In a vehicle's lift, an upright greased screw turns while its nut climbs 60 mm. This part covers the thread that the nut lays bare, against dust and stray cables.

Datum: the screw's axis, at the top of its belt pulley's flange (52 mm across, turning).
- Nut flange: 37 mm across, rising from 6 mm to 76 mm at the most.
- A fixed bronze guide, 38 mm across, comes down to 76 mm; the part may hang on it.
- At one of the vehicle's four screws, two 8 mm sensors look at the nut from one side, at 10 and 70 mm; their faces stand 19.5 mm from the axis.
- The stand's legs leave 64 mm between them, and the underside of its top is at 119 mm.
- It goes in with the screw, from the side, before the guide is fitted.
- Load: its own weight. 600 a year.

A plain tube does this, sawn from stock 6063. At 45 x 3 mm its bore is 39 mm: 1 mm clear of the nut all round, and an easy slide over the guide.

It is 92 mm long. Hung 2 mm above the turning flange, it overlaps the guide by 18 mm. During assembly it can rest on the pulley, well under the stand's top, until the guide is in.

Two M4 set screws on opposite sides grip the guide, 84 mm above the tube's lower end. The 3 mm wall gives each about four turns of thread, ample for a tube of 0.1 kg.

Two 10 mm holes in one side let the sensors through, their faces level with the bore. They sit 8 and 68 mm up. Only one tube in four has them, 150 of the 600 a year: the other three screws have no sensors, and both holes would stand open there to dust and stray cables. The program draws the tube without them; with SENSORS set to True it draws the one with them.

CAD program (CadQuery, mm):

```python
"""Screw shroud. A tube that hangs on the bronze guide, down to 2 mm above the pulley's flange, and covers the thread that the rising nut lays bare. Origin: its lower end.
The heights named _Z count from the ground, 66 mm below the brief's datum."""

import cadquery as cq

STROKE = 60
OVERRUN = 2
COLLAR_H = 3
PULLEY_H = 20
NUT_FLANGE_H = 8
SHROUD_D = 45
SHROUD_WALL = 3
SHROUD_Z = 68
SHROUD_L = 92
SHROUD_SCREW_Z = 152
SHROUD_HOLE = 10
SENSORS = False  # True for the one tube in four whose screw has sensors
PULLEY_Z = 47
NUT_Z = PULLEY_Z + PULLEY_H + COLLAR_H + OVERRUN
SENSOR_Z = [NUT_Z + NUT_FLANGE_H / 2 + up for up in (0, STROKE)]


def holes(plane, points, d):
    return cq.Workplane(plane).pushPoints(points).circle(d / 2)


shroud = (
    cq.Workplane("XY")
    .circle(SHROUD_D / 2)
    .circle(SHROUD_D / 2 - SHROUD_WALL)
    .extrude(SHROUD_L)
    .cut(holes("YZ", [(0, SHROUD_SCREW_Z - SHROUD_Z)], 4).extrude(SHROUD_D, both=True))
)
if SENSORS:
    shroud = shroud.cut(holes("XZ", [(0, z - SHROUD_Z) for z in SENSOR_Z], SHROUD_HOLE).extrude(SHROUD_D))

result = shroud
```
